A toy robot takes commands from an infrared watch. One receiver looks out of its back, and this part is the window in front of it.

Measure from the seat inside the back shell, outward along the bore's axis.
- The bore is 7.4 mm across at its inner end and widens slightly outward. The shell slopes; on the axis its outer face lies about 6 mm out.
- Below the bore, the seat continues as a channel 5.2 mm wide, which ends 5.6 mm below the axis.
- The receiver's flat front lies 1.2 mm inward of the seat. It is 5 mm wide and reaches 4.9 mm below the axis. Its lens, 3.8 mm across, stands 2 mm out from that front.
- The window is cemented to the shell, and the receiver to the window.
- Must pass 38 kHz infrared light, look like a coloured lamp, and not come out when a child pulls at it.
- 100,000 a year.

The window has to pass infrared, survive knocks and stay in. Polycarbonate is tough and clear, and an orange dye that passes infrared gives the lamp look. It is injection moulded.

The body is a hollow dome 7 mm across, which leaves about 0.2 mm all round in the bore. Its tip stands 7.3 mm from the seat, so on the axis it shows a little over 1 mm proud of the sloping back. Walls and end are 1.2 mm thick, so the light crosses one even layer. The 4.6 mm bore clears the receiver's lens by 0.4 mm.

A foot 5 mm wide reaches 4.9 mm below the axis, 1.4 mm past the round body. It bears on the seat from inside, so a pull from outside can't draw the dome through its bore. Against a push or a knock inward the foot does nothing; there the cement between foot and seat holds the dome. The foot also fits the channel, which stops the dome from turning, and gives the receiver a flat 1.2 mm behind the seat.

CAD program (build123d, mm):

```python
"""Nape plug. A translucent dome, the window of the rear infrared receiver. Its foot bears at z = 0 and its tip points along z; y is up."""

from math import acos, copysign, radians, sin, tan
from build123d import *

RIB = 1.2
PLUG_D = 7
PLUG_TIP = -20.5
PLUG_SEAT = -13.2
RECEIVER_W = 5
RECEIVER_FOOT = 4.9
X, Y, Z = Vector(1, 0, 0), Vector(0, 1, 0), Vector(0, 0, 1)
AXES = {"X": X, "Y": Y, "Z": Z}


def face_of(corners):
    """A flat face through corners (u, v) or (u, v, radius)."""
    points, edges, ends = [Vector(*c[:2]) for c in corners], [], []
    for k, corner in enumerate(corners):
        here, radius = points[k], corner[2] if len(corner) > 2 else 0
        back, on = (points[k - 1] - here).normalized(), (points[(k + 1) % len(points)] - here).normalized()
        half = acos(max(-1, min(1, back.dot(on)))) / 2
        ends.append((here + back * radius / tan(half), here + on * radius / tan(half)))
        if radius:
            edges.append(Edge.make_three_point_arc(ends[-1][0], here + (back + on).normalized() * (radius / sin(half) - radius), ends[-1][1]))
    edges += [Edge.make_line(a[1], b[0]) for a, b in zip(ends, ends[1:] + ends[:1]) if (a[1] - b[0]).length > 1e-6]
    return Face(Wire(edges))


def grown(corners, by):
    """The same outline, moved out all round (in, if negative)."""
    points = [Vector(*c[:2]) for c in corners]
    hand, out = copysign(1, sum(a.cross(b).Z for a, b in zip(points, points[1:] + points[:1]))), []
    for k, corner in enumerate(corners):
        a, b = (points[k] - points[k - 1]).normalized(), (points[(k + 1) % len(points)] - points[k]).normalized()
        moved = points[k] + (a + b).cross(Z) * hand * by / (1 + a.dot(b))
        radius = max(corner[2] + by * copysign(1, a.cross(b).Z * hand), 0.2) if len(corner) > 2 and corner[2] else 0
        out.append((moved.X, moved.Y, radius))
    return out


def plane_at(axis, level):
    """Sketches square to X have (y, z) as their coordinates, to Y (x, z), and to Z (x, y)."""
    return {"X": Plane.YZ.offset(level), "Y": Plane.XZ.offset(-level), "Z": Plane.XY.offset(level)}[axis]


def prism(axis, corners, start, end, draft=0.0):
    """An outline drawn out along an axis from start to end; with draft it narrows toward the end."""
    if not draft:
        return Solid.extrude(plane_at(axis, start) * face_of(corners), AXES[axis] * (end - start))
    top = grown(corners, -abs(end - start) * tan(radians(draft)))
    return Solid.make_loft([plane_at(axis, level) * face_of(c).outer_wire() for level, c in ((start, corners), (end, top))], ruled=True)


def oblong(u0, u1, v0, v1, radius=0.0):
    return [(u0, v0, radius), (u1, v0, radius), (u1, v1, radius), (u0, v1, radius)]


def turned(profile):
    """A profile of (radius, height) corners, revolved about Z."""
    return Solid.revolve(Plane.XZ * face_of(profile), 360, Axis.Z)


r, tip = PLUG_D / 2, PLUG_SEAT - PLUG_TIP
with BuildPart() as dome:
    add(turned([(0, tip), (r - 0.07, tip, 3), (r, 0), (r, -RIB), (r - RIB, -RIB), (r - RIB - 0.1, tip - RIB, 1.8), (0, tip - RIB)]))
    add(prism("Z", oblong(-RECEIVER_W / 2, RECEIVER_W / 2, -RECEIVER_FOOT, -r + RIB - 0.1), 0, -RIB))  # its foot keeps it in

result = dome.part
```
